An elevator lifts a cassette on two vertical shafts, driven by a ball screw between them. Please design the member that joins the shafts' lower ends to the screw's nut.

Datum: the screw's axis, and the plane of the shafts' end faces.

- Shafts: 20 mm diameter, at x = ±90, with M6 threads in their ends. Buffers of 32 mm diameter sit round them on top of your part.
- Nut: body 28 mm, passing upward; flange 48 mm, bearing from below, with four 5.5 mm holes on a 38 mm circle at 45°.
- Fixed pillars: 20 mm diameter at x = ±45, y = ±45. Your part travels between them.
- Home sensor: looks up at x = 42, y = 0. At the bottom of the travel its tip is 21 mm below the datum plane. It sees any metal within 2 mm.

The drive can push with 1,200 N. Dry indoor air, 12 a year.

This is a beam, loaded in the middle by the nut and held at two shafts 180 mm apart. The greatest moment is 1,200 × 180 / 4 = 54,000 N mm. The weakest section is at the nut's bore, where 56 − 28.1 = 27.9 mm of width remains. At 20 mm thickness its modulus is 1,860 mm³, so the stress is 29 MPa, low for 6061-T6.

The thickness also suits the sensor: the underside comes to 1 mm from its tip, well inside its range, and stays plain metal there.

The width of 56 mm leaves 7 mm to the pillars on each side. The length of 215 mm gives the buffers a full seat.

I mill it from bar in two holdings. The nut's body drops through a 28.1 mm bore, and its flange screws into four M5 threads from below. Two 6.6 mm holes take the screws into the shafts.

The part in FreeCAD (millimetres):

```python
"""Crosshead. Heights count from its underside; the datum plane, where the shafts' ends stand, is its top at z = 20."""

import math

import FreeCAD as App
import Part
from FreeCAD import Vector

CLEAR = {3: 3.4, 4: 4.5, 5: 5.5, 6: 6.6, 8: 9, 10: 11}  # clearance holes by thread
MIDDLE = ((0, 0),)


def circle(d, count, start=0):
    angles = [math.radians(start + k * 360 / count) for k in range(count)]
    return [(d / 2 * math.cos(a), d / 2 * math.sin(a)) for a in angles]


def slab(w, h, a, b, r):
    box = Part.makeBox(w, h, b - a, Vector(-w / 2, -h / 2, a))
    corners = [e for e in box.Edges if abs(e.CenterOfMass.z - (a + b) / 2) < 1e-6]
    return box.makeFillet(r, corners)


def bore(shape, d, a, b, at=MIDDLE):
    return shape.cut([Part.makeCylinder(d / 2, b - a, Vector(x, y, a)) for x, y in at])


GUIDES = [(-90, 0), (90, 0)]
PLATE_T = 20
NUT_HOLES = circle(38, 4, 45)


def make_crosshead():
    head = slab(215, 56, 0, PLATE_T, r=8)
    head = bore(head, 28.1, 0, PLATE_T)
    head = bore(head, 5, 0, PLATE_T, NUT_HOLES)
    head = bore(head, CLEAR[6], 0, PLATE_T, GUIDES)
    return head


result = make_crosshead()
Part.show(result)
```
